Inside a reducer, a needle cage must not wander off its eccentric and into the tapered bearing next door. A thin separator goes between them.

On one side is the end face of a 25 mm eccentric, set 0.9 mm off the shaft's axis. The cage round it is a ring of 27 mm inside and 31 mm outside diameter, and shares that offset. On the other side is the bearing's cone, centred on the shaft, 0.5 mm away. The separator slides over a 15.01 mm journal into a 14.4 mm relief, and turns with the shaft. The cone sits in a 32 mm bore, whose fixed face lies level with the cone's; the separator must not rub on it.

The cage only rubs on it lightly, in grease, but the bearing's preload and thrust pass through it, from the cone to the eccentric. Make it for 12,000 a year; its thickness decides where the cone sits.

A flat ring is enough, and 12,000 a year pay for a simple die. It is stamped from hard spring-steel strip, which needs no heat treatment afterwards, then tumbled and ground to 0.5 mm, because the cone seats against it.

The bore is 15.1 mm, which slides over the journal. In the relief the ring can sit up to 0.35 mm off centre.

The outside is 30 mm. On the side where the cage stands furthest out, its inner edge is at 13.5 + 0.9 = 14.4 mm radius, so the ring covers 0.6 mm of it when centred and 0.25 mm at worst. It stays at least 0.6 mm inside the edge of the 32 mm bore. Both faces are alike, so it cannot be fitted the wrong way.

The part in FreeCAD (millimetres):

```python
"""Crank washer."""

import FreeCAD as App
import Part
from FreeCAD import Vector

STRIP_T = 0.5  # thickness, as ground
WASHER_D = 30
WASHER_BORE = 15.1
outer = WASHER_D
bore = WASHER_BORE

ring = Part.makeCylinder(outer / 2, STRIP_T).cut(Part.makeCylinder(bore / 2, STRIP_T))

result = ring
Part.show(result)
```
